Fourteen reel cases stand side by side on this guide, in the holder of a mobile robot; 120 guides a year. Cases are 13.8 mm thick and run on a tongue 3.2 mm thick and 321 mm long, whose edge must lie at least 4 mm deep in the guide. Under the tongue, centred 122 mm behind the guide's middle, each has a lug 3 mm high with 45 degree ends, 20 mm long at its tip and 26 mm at its root, plus rounded ends. A gripper or a hand slides cases in from the front or the rear and may miss by 3 mm. They must stay put at 0.2 g without a latch, and a case put in backwards must be noticed. The holder is 214 mm wide inside, and height is limited to 12 mm. The load is 200 N, in a static-protected room.

Cases slide in and out all day, so the guide is acetal, in a dissipative grade. Fourteen grooves at 14.5 mm pitch leave 0.7 mm between cases and fit a plate 202 mm wide and 320 mm long. Each groove is 4 mm wide and 4.5 mm deep. At both ends it flares to 11 mm over 20 mm, which catches a tongue nearly 4 mm off line. Alone, that helps only while the grooves beside it are empty. A seated case stands out 11 mm in front of the guide and 59 mm behind it, so a coming case strikes it before its tongue reaches the flare, and with square edges may miss by only 0.7 mm, not 3 mm. The cases' designer is therefore asked for 1.5 mm chamfers on the upright edges of both ends: two chamfers that meet catch 3 mm, and the gap adds 0.3 mm even when the neighbour stands 0.4 mm over in its groove. The cases don't have these chamfers yet, and until they do, a 3 mm miss is caught only beside empty grooves.

A case rides on its lug until the lug drops into a 3.2 mm pocket at the rear. The pocket's 45 degree ramps hold it: when the robot brakes, somewhat under half the weight is on the lug, and with a little friction the case stays put up to about 0.65 g. A straight pull of about 1.2 times its weight frees it. A reversed case finds no pocket and stays visibly high.

The plate is faced to 10 mm, which leaves 2.3 mm under the pockets. Four countersunk M4 screws sit on the lands between grooves.

The part in FreeCAD (millimetres):

```python
"""Lower guide. A case that is turned end for end finds no pocket, and does not drop"""

import FreeCAD as App
import Part
from FreeCAD import Vector

SLOTS = 14
SLOT_PITCH = 14.5
GUIDE = (320, 202, 10)
GROOVE_W = 4
LOWER_GROOVE = 4.5
FLARE = (20, 11)
LUG_X = 122
LUG_L = 20
POCKET_DEPTH = 3.2
SIDES = (-1, 1)
CLEAR = {3: 3.4, 4: 4.5, 5: 5.5, 6: 6.6}


def holes(sites, d, depth):
    return [Part.makeCylinder(d / 2, depth, s - Vector(0, 0, depth)) for s in sites]


def countersinks(sites, d, depth):
    height = 0.62 * d
    heads = [Part.makeCone(d / 2, 1.12 * d, height, s - Vector(0, 0, height)) for s in sites]
    return holes(sites, CLEAR[d], depth) + heads


def symmetric(half):
    """Corners on the +y side, followed by their mirror images."""
    return [*half, *[(x, -y) for x, y in half[::-1]]]


def in_slots(shape):
    return [shape.translated(Vector(0, (i - (SLOTS - 1) / 2) * SLOT_PITCH, 0)) for i in range(SLOTS)]


GUIDE_SCREW = [Vector(i * 125, j * 5 * SLOT_PITCH, GUIDE[2]) for i in SIDES for j in SIDES]


def slot(length, width, z):
    """A slot's outline; its length is between the centres of its ends."""
    x, r = length / 2, width / 2
    a, b = Vector(-x, -r, z), Vector(x, -r, z)
    c, d = Vector(x, r, z), Vector(-x, r, z)
    return Part.Wire([
        Part.LineSegment(a, b).toShape(),
        Part.Arc(b, Vector(x + r, 0, z), c).toShape(),
        Part.LineSegment(c, d).toShape(),
        Part.Arc(d, Vector(-x - r, 0, z), a).toShape(),
    ])


def lug(width, depth):
    """A case's lug, or its pocket: it hangs from z = 0, and both ends are ramps of 45 degrees."""
    return Part.makeLoft([slot(LUG_L + 2 * (depth - z), width, -z) for z in (0, depth)], True, True)


def grooves(z, depth):
    end, neck, mouth = GUIDE[0] / 2, GROOVE_W / 2, FLARE[1] / 2
    corners = symmetric([(-end, mouth), (FLARE[0] - end, neck), (end - FLARE[0], neck), (end, mouth)])
    points = [Vector(x, y, z) for x, y in corners]
    groove = Part.Face(Part.makePolygon(points + points[:1])).extrude(Vector(0, 0, depth))
    return in_slots(groove)


guide = Part.makeBox(*GUIDE, Vector(-GUIDE[0] / 2, -GUIDE[1] / 2, 0))
guide = guide.cut(grooves(GUIDE[2] - LOWER_GROOVE, LOWER_GROOVE))
pocket = lug(GROOVE_W, POCKET_DEPTH).translated(Vector(LUG_X, 0, GUIDE[2] - LOWER_GROOVE))
guide = guide.cut(in_slots(pocket))
guide = guide.cut(countersinks(GUIDE_SCREW, 4, GUIDE[2]))

result = guide.removeSplitter()
Part.show(result)
```
